- In a pneumatic swing clamp, this fixed part steers the rod: 90° of turn at full height, then 20 mm straight down. It also bears the rod's foot.
- Datum: its seating plane and the rod axis; 0° is the port side, angles anticlockwise from above.
- Rod: 18 mm, entering from below. Its cross pin carries two 10 × 6 mm rollers centred 17.5 mm out. Their axis lies along 0° when clamped and moves from 5.8 to 27.1 mm; the rod turns clockwise to open.
- The cross pin is 27 mm long. Its 10 mm wide flat sole, 4.9 mm below that axis, carries the last degrees of swing.
- Dowel: 6 mm, at radius 16.5 mm, 225°, standing upward; side load 780 N.
- Below: 44.1 mm recess, M5 screws at radius 15 mm (45°, 225°), 3 mm key at radius 15 mm (135°).
- A piston stops at 36.7 mm on a 25 × 2 mm rubber ring.
- Thrust 1,350 N down in closing and 1,550 N up in opening; rod side load 770 N. Cylinder bore 50 mm. Yearly need: 1,500.

Rollers, a sliding sole and the rod all bear here, so the guide is 16MnCr5: turned, its tracks milled, then case-hardened and ground.

Two opposed L-tracks, 10.2 mm wide, give the rollers 0.2 mm of play. Their level floor is at 21.9 mm. The upright legs are open at the foot, so rod and rollers slide in.

Where level floor meets upright leg, the corner has two radii. Out to 12.5 mm from the axis it is R0.5, so the sole stays supported late into the swing. Further out it is R2, over which the rollers set the sole down gently.

The foot is 44 mm to fit its recess. The head widens to 48 mm, which leaves 4.5 mm of wall on both sides of the dowel's 17.5 mm deep seat. In the top 1 mm the rubber ring's recess thins the inner wall to 0.8 mm, and to 0.5 mm at the seat's countersunk mouth; the 16 mm of pressed length below it have the full wall towards bore and outside, but as little as 3.3 mm towards the tracks. The lowest part stays soft for the M5 threads; its bore is relieved to 18.6 mm, so the rod touches only hard steel.

The part in build123d (millimetres):

```python
"""Guide, with its origin on the seating plane.

Only GUIDE_Z (that plane) and GUIDE_PIN_Z (the cross pin's axis when clamped) are heights above the clamp's base.
"""

from math import cos, radians, sin, tan
from build123d import *

STROKE = 20  # guided straight
EDGE_R = 0.5  # on the guide pin's sole and on the corner that it leaves
TRACK_PLAY, SOLE_CLEAR = 0.2, 0.1  # of the rollers in their tracks; of the sole over the floor while they carry
ROD_TRAVEL = STROKE + 2 * EDGE_R + TRACK_PLAY + SOLE_CLEAR  # the edges and the play come on top of the straight stroke
LEAD_IN = 0.5
BREAK = 0.3
PIN_PRESS = 0.02
DRILL_POINT = 140
M5 = 5
M5_DRILL = 4.2
PIN_D = 6  # dowel
BUMPER_OD = 25
BUMPER_SUNK = 1
BUMPER_SEAT_D = BUMPER_OD + 0.4
GUIDE_Z, GUIDE_D, GUIDE_H = 11, 44, 35.7
GUIDE_HEAD_D, GUIDE_FOOT_H = 48, 14  # the head leaves the dowel's seat 4.5 mm of wall to the outside, as to the bore
GUIDE_HEAD_FROM = GUIDE_FOOT_H + (GUIDE_HEAD_D - GUIDE_D) / 2
WEB_ANGLE = 225  # the webs between the two tracks lie here and opposite
SCREW_CIRCLE_R = 15
GUIDE_TAP_DEPTH, GUIDE_DRILL_DEPTH = 9, 12
CLOCK_ANGLE = WEB_ANGLE - 90
CLOCK_HOLE_D, CLOCK_HOLE_DEPTH = 3.1, 4.5
RELIEF_D = 18.6  # where guide and piston stand clear of the rod
GUIDE_SOFT_H = GUIDE_TAP_DEPTH + 0.5  # stays soft for the threads
GUIDE_RELIEF_H = GUIDE_SOFT_H + 1  # so the rod bears on hard steel only
ROLLER_D = 10
GUIDE_PIN_Z = 16.8
TRACK_W = ROLLER_D + TRACK_PLAY
TRACK_END = TRACK_W / 2 + 0.3  # the level leg runs on past the end of the swing
TRACK_ROOF = GUIDE_PIN_Z + ROD_TRAVEL + ROLLER_D / 2 - GUIDE_Z
TRACK_FLOOR = TRACK_ROOF - TRACK_W
TRACK_TOP_R = 4.8
BLEND_FROM, BLEND_R = 12.5, 2  # the rollers' part of the corner, on which they set the sole down
DOWEL_R = 16.5
DOWEL_PRESSED = 17
DOWEL_SEAT_DEPTH, DOWEL_SEAT_R = DOWEL_PRESSED + 0.5, 1
ROD_BORE = 18
ON_FLOOR = (Align.CENTER, Align.CENTER, Align.MIN)


def polar(radius, angle):
    return radius * cos(radians(angle)), radius * sin(radians(angle))


def half_section(*corners):
    """The half section of a round piece, from (diameter, height) corners."""
    with BuildSketch(Plane.XZ) as section:
        Polygon(*[(d / 2, z) for d, z in corners], align=None)
    return section.sketch


def track_outline(corner_r):
    """One L-track seen from outside: its upright leg is open at the foot, its level leg at the side."""
    half = TRACK_W / 2
    with BuildSketch() as outline:
        Polygon((half, 0), (half, TRACK_ROOF), (-GUIDE_D, TRACK_ROOF), (-GUIDE_D, TRACK_FLOOR),
                (-half, TRACK_FLOOR), (-half, 0), align=None)
        fillet(outline.vertices().sort_by_distance((half, TRACK_ROOF))[0], TRACK_TOP_R)
        fillet(outline.vertices().sort_by_distance((-half, TRACK_FLOOR))[0], corner_r)
    return outline.sketch


# Bears the rod's foot and orders swing and stroke
recess = GUIDE_H - BUMPER_SUNK
with BuildPart() as guide:
    revolve(half_section(
        (RELIEF_D + 2 * LEAD_IN, 0), (GUIDE_D - 2 * LEAD_IN, 0), (GUIDE_D, LEAD_IN),
        (GUIDE_D, GUIDE_FOOT_H), (GUIDE_HEAD_D, GUIDE_HEAD_FROM),
        (GUIDE_HEAD_D, GUIDE_H - LEAD_IN), (GUIDE_HEAD_D - 2 * LEAD_IN, GUIDE_H), (BUMPER_SEAT_D, GUIDE_H),
        (BUMPER_SEAT_D, recess), (ROD_BORE + 2 * LEAD_IN, recess), (ROD_BORE, recess - LEAD_IN),
        (ROD_BORE, GUIDE_RELIEF_H + 2 * LEAD_IN), (RELIEF_D, GUIDE_RELIEF_H), (RELIEF_D, LEAD_IN),
    ), Axis.Z)
    # Two opposed L-tracks: an upright leg on the x axis, and a level leg a quarter turn clockwise
    for side in (1, -1):
        for start, corner_r in ((0, EDGE_R), (BLEND_FROM, BLEND_R)):
            with BuildSketch(Plane(origin=(side * start, 0, 0), x_dir=(0, side, 0), z_dir=(side, 0, 0))):
                add(track_outline(corner_r))
            extrude(amount=GUIDE_D, mode=Mode.SUBTRACT)
        with BuildSketch(Plane(origin=(0, 0, 0), x_dir=(side, 0, 0), z_dir=(0, -side, 0))):
            with Locations((0, TRACK_FLOOR + TRACK_W / 2)):
                RectangleRounded(2 * TRACK_END, TRACK_W, EDGE_R)
        extrude(amount=GUIDE_D, mode=Mode.SUBTRACT)
    # Screws and clocking pin below, the dowel's seat above
    with PolarLocations(SCREW_CIRCLE_R, 2, WEB_ANGLE):
        with Locations(Rot(X=180)):
            Hole(M5 / 2, GUIDE_TAP_DEPTH)
            Hole(M5_DRILL / 2, GUIDE_DRILL_DEPTH)
        with Locations((0, 0, GUIDE_DRILL_DEPTH)):
            Cone(M5_DRILL / 2, 0, M5_DRILL / 2 / tan(radians(DRILL_POINT / 2)), align=ON_FLOOR, mode=Mode.SUBTRACT)
    with Locations(polar(SCREW_CIRCLE_R, CLOCK_ANGLE)):
        Hole(CLOCK_HOLE_D / 2, CLOCK_HOLE_DEPTH)
    with Locations((*polar(DOWEL_R, WEB_ANGLE), GUIDE_H)):
        CounterSinkHole((PIN_D - PIN_PRESS) / 2, PIN_D / 2 + BREAK, DOWEL_SEAT_DEPTH, 90)
    fillet(guide.edges(Select.LAST).filter_by(GeomType.CIRCLE).sort_by(Axis.Z)[0], DOWEL_SEAT_R)

result = guide.part
```
